- Drives the camera tilt of a small inspection crawler, inside a sealed, greased arm.
- Axial positions from the point beside the worm wheel's axis, positive away from the motor, mm.
- Wheel: bought, module 0.5, 24 teeth, for a single right-handed start on 6 mm pitch diameter; centre distance 9.
- Two ball bearings, 7 x 14 x 5, at −24.3 to −19.3 and −14 to −9, with a 0.3 mm shim in front of the rear one. They take thrust both ways, and the front one goes on over the toothed end.
- Gear motor shaft: 3 mm with a flat, reaching to −14.3; 0.08 N m, 120 rpm.
- The wheel slips at 0.9 N m, which puts 150 N of thrust on this part.
- It must hold the camera still with the motor off.
- 20 a year.

Sliding teeth at this size need a hard, smooth flank, so I turn the worm from 16MnCr5, case-harden and polish the thread, and grind the journals.

Between the two bearings stands a 9 mm collar. Both inner rings seat on it, the rear one through the shim, so thrust in either direction finds a shoulder. It also gives the M2.5 set screw its thread, over the flat of the motor's shaft. The bore for that shaft is 10.2 mm deep and leaves half a millimetre beyond its tip.

The front bearing has to pass over the thread. A full worm would be exactly 7 mm across, so I top it to 6.9 mm.

The thread overhangs the front bearing. Behind it the neck is 4.6 mm thick. With the wheel slipping, thrust and tooth pressure bend it to about 90 MPa, well within this steel. The single start, with the motor's gearbox, holds the camera.

CAD program (build123d, mm):

```python
"""Tilt worm."""

import math
from build123d import *

LEAD_IN = 0.3
WORM_Q = 12
TILT_M = 0.5
TILT_SEATS = (-19, -14)
TILT_SET_Z = sum(TILT_SEATS) / 2


def turned(outside, inside=None):
    """A round piece about z from (diameter, z) corners of its outside and of its bore, both with z rising."""
    inside = inside or [(0, outside[0][1]), (0, outside[-1][1])]
    with BuildPart() as piece:
        with BuildSketch(Plane.XZ):
            Polygon(*[(d / 2, z) for d, z in [*outside, *inside[::-1]]], align=None)
        revolve(axis=Axis.Z)
    return piece.part


def stepped(*steps, ends=LEAD_IN):
    """Corners of a shaft from its (diameter, from, to) steps, with both ends chamfered; a bore takes negative ends."""
    corners = [(d, z) for d, a, b in steps for z in sorted({a, b})]
    (d0, z0), (d1, z1) = corners[0], corners[-1]
    return [(d0 - 2 * ends, z0), (d0, z0 + abs(ends)), *corners[1:-1], (d1, z1 - abs(ends)), (d1 - 2 * ends, z1)] if ends else corners


def bored(*steps, lead=0.0, point=False):
    """A hole down from z = 0 in (diameter, depth) steps, with a chamfered mouth and a drill's point if asked."""
    first = steps[0][0]
    corners = [(first + 2 * lead, 0), (first, -lead)] if lead else [(first, 0)]
    for k, (d, depth) in enumerate(steps):
        corners += [(d, -steps[k - 1][1])] * (k > 0) + [(d, -depth)]
    d, z = corners[-1]
    return turned(corners[::-1], [(0, z - 0.3 * d * point), (0, 0)])


def cut(plane, spots, cutter):
    """Takes the cutter out of the piece being built, at each spot of a face."""
    with Locations(*[plane.location * Pos(*spot) for spot in spots]):
        add(cutter, mode=Mode.SUBTRACT)


def facing(way, at=0.0):
    """The face at a coordinate that looks along "+x", "-x", ...; its own x is the first of the other two axes."""
    normal = Vector(*[(way[1] == c) * (1 if way[0] == "+" else -1) for c in "xyz"])
    return Plane(Vector(*[at * (way[1] == c) for c in "xyz"]), (0, 1, 0) if way[1] == "x" else (1, 0, 0), normal)


def holes(way, at, spots, cutter):
    """Holes in that face, with spots given in the piece's own other two coordinates."""
    flip = -1 if way in ("-x", "+y", "-z") else 1
    cut(facing(way, at), [(a, flip * b) for a, b in spots], cutter)


def worm_gap(m):
    """Width of a worm's groove at its root."""
    return round(m * (math.pi / 2 - 2.5 * math.tan(math.radians(20))), 2)


def cut_worm(m, half):
    """Cuts a single right-handed start from z = -half to half in the piece being built; a groove crosses the x axis."""
    lead, root, high = math.pi * m, m * (WORM_Q / 2 - 1.25), 2.35 * m
    foot, mouth = worm_gap(m) / 2, worm_gap(m) / 2 + high * math.tan(math.radians(20))
    with BuildPart() as turn:
        with BuildSketch(Plane.XZ):
            Polygon((root, -foot), (root + high, -mouth), (root + high, mouth), (root, foot), align=None)
        sweep(path=Edge.make_helix(lead, lead, root), is_frenet=True)
    with BuildPart() as length:
        Cylinder(m * WORM_Q, 2 * half + 0.2)
    turns = math.ceil(half / lead + 0.5)
    for k in range(-turns, turns):
        for coil in (turn.part.moved(Pos(0, 0, k * lead)) & length.part or Part()).solids():
            add(coil, mode=Mode.SUBTRACT)


TILT_WORM = (TILT_M, 4, stepped((7, TILT_SEATS[0] - 5, TILT_SEATS[0]), (9, *TILT_SEATS), (7, TILT_SEATS[1], -8), (6.9, -7, -7), (4.6, -7, -4),
                                (TILT_M * (WORM_Q + 2) - 0.1, -2.8, 2.8), (4.4, 4, 5)), (3, 10.2), (2.5, TILT_SET_Z))  # topped, to pass its bearing


def worm(m, half, outside, bore, screw):
    with BuildPart() as piece:
        add(turned(outside))
        cut_worm(m, half)
        holes("-z", outside[0][1], [(0, 0)], bored(bore, (bore[0] - 0.2, bore[1] + 0.6), point=True))
        holes("+x", m * WORM_Q, [(0, screw[1])], bored((screw[0], m * WORM_Q)))
    return piece.part


result = worm(*TILT_WORM)
```
